- Top rail of a welded equipment cabinet, one at the front and one at the rear: 40 a year.
- Datum: x from the left corner post's edge, y inward from the cabinet's outer face, z from its top.
- Corner posts: 50 x 50 x 5 angles with their heels outward. Their facing edges are 1,000 apart.
- Roof: about 10 kg, on spacers that stand on the rail, each with an M5 screw from above. At the front they stand at x 140, 500 and 860, at the rear only at x 500, all at y 25.
- Room: at the rear the top of a monitor lies 53 below the cabinet's top.
- The top stays flush with the posts.
- Indoors, in a clean room.

**Section.** The posts are 50 x 50 x 5 angle, so I use the same stock in S235. Their outer legs meet edge to edge, and a square saw cut is enough for the weld. The rail is 1,000 mm long and is powder-coated with the frame.

**Which way it lies.** One leg lies on top as a seat for the roof spacers. The other stands in the outer face and stiffens the rail. It ends 50 mm down, 3 mm above the monitor.

**Load.** With the whole 98 N roof at mid-span, the rail sags 98 x 1,000³ / (48 x 210,000 x 110,000) = 0.09 mm. A heavier section would gain nothing.

**Holes.** Three M5 threads go through the top leg, where 5 mm gives six turns. The rear needs only the middle one. Because that lies at half length, the same rail turned round fits there, and there is one piece to saw instead of two. The upright leg also has two 5 mm holes.

The model, in CadQuery:

```python
"""Cabinet head rail. z = 0 is the lower edge of its upright leg, 50 mm below the cabinet's top; z points up."""

import cadquery as cq

CAGE_Z = 1750
ANGLE, ANGLE_T = 50, 5
UNLOADER_W = 1100
HEAD_L = UNLOADER_W - 2 * ANGLE
HEAD_Z = CAGE_Z - ANGLE
UNLOADER_ROOF_SCREWS = [(x - ANGLE, 25) for x in (190, 550, 910)]


def make_cabinet_head_rail():
    # Stock angle with its legs at the front and the top
    rail = (
        cq.Workplane("YZ")
        .polyline([
            (0, 0),
            (ANGLE_T, 0),
            (ANGLE_T, ANGLE - ANGLE_T),
            (ANGLE, ANGLE - ANGLE_T),
            (ANGLE, ANGLE),
            (0, ANGLE),
        ])
        .close()
        .extrude(HEAD_L)
    )
    # Tapped M5 holes for the roof screws
    roof_holes = (
        cq.Workplane("XY", origin=(0, 0, ANGLE))
        .pushPoints(UNLOADER_ROOF_SCREWS)
        .circle(5 / 2)
        .extrude(-ANGLE_T)
    )
    # Holes through the front leg
    front_holes = (
        cq.Workplane("XZ")
        .pushPoints([(x - ANGLE, 1718 - HEAD_Z) for x in (205, 285)])
        .circle(5 / 2)
        .extrude(-ANGLE_T)
    )
    return rail.cut(roof_holes).cut(front_holes)


result = make_cabinet_head_rail()
```
